The stacking tower's four posts need level ties on two opposite faces, one low and one at mid height on each. Take the floor at the tower's centre as datum, x along the tie. The posts are 120 mm square. Their facing sides stand at x = ±850, and they reach from y = 1,380 to 1,500. Tie centres are at z = 284 and 1,170.

An upright 40 mm guide bar is welded to the tie's inner side at x = 0, with its back at y = 1,435. It presses outward on the tie with up to 1 kN. The upper ties also carry two welded plates, 160 mm square, at x = ±620, whose pins hold the empty lift carriage: 1.25 kN each, 255 mm inside the tie. Cables pass outside at y = 1,510. Indoors, corrosive dust. We need 120 a year.

The guide bar and the pin plates want a flat inner face at y = 1,435, and the plates are 160 mm high. A channel with its back inward gives a face of that height, flat over the middle 120 mm or so between its bent corners, and leaves its open side free for welding. I take cold-formed 160 × 65 × 8 mm in S235, sawn square to 1,700 mm so that it butts between the posts. Its flanges end at y = 1,500, flush with the posts and clear of the cables.

The pins load the wall most. Each twists the tie with 1.25 kN × 0.255 m = 0.32 kNm, and an open channel is weak in torsion: 0.32 kNm × 8 mm / 46,800 mm⁴ gives 55 MPa. The pin plates reach over the rounded corners at top and bottom, so they must be welded down both upright edges, on the flat: two seams 120 mm long with a 4 mm throat have a modulus of 2 × 4 × 120² / 6 = 19,200 mm³, and take the 0.32 kNm at 17 MPa. The guide's 1 kN at mid span bends it about its weak axis with 425 Nm, or 25 MPa. The lower ties don't carry pins, but one length for all four places keeps sawing simple. There are no holes; everything is welded on, then painted.

CAD program (CadQuery, mm):

```python
"""Tower face tie. Drawn about its own middle: its length lies along z, its height along x, and its back on y = 0 with the flanges toward +y. The bent corners are drawn sharp."""

import cadquery as cq

TUBE_120 = {"type": "box", "w": 120, "h": 120, "wall": 5, "r": 10}
CHANNEL_160 = {"type": "channel", "w": 160, "h": 65, "wall": 8}
TOWER_X = 970

w, h, wall = CHANNEL_160["w"], CHANNEL_160["h"], CHANNEL_160["wall"]
length = 2 * (TOWER_X - TUBE_120["w"])

result = (
    cq.Workplane("XY", origin=(0, 0, -length / 2))
    .polyline(
        [
            (-w / 2, 0),
            (w / 2, 0),
            (w / 2, h),
            (w / 2 - wall, h),
            (w / 2 - wall, wall),
            (-w / 2 + wall, wall),
            (-w / 2 + wall, h),
            (-w / 2, h),
        ]
    )
    .close()
    .extrude(length)
)
```
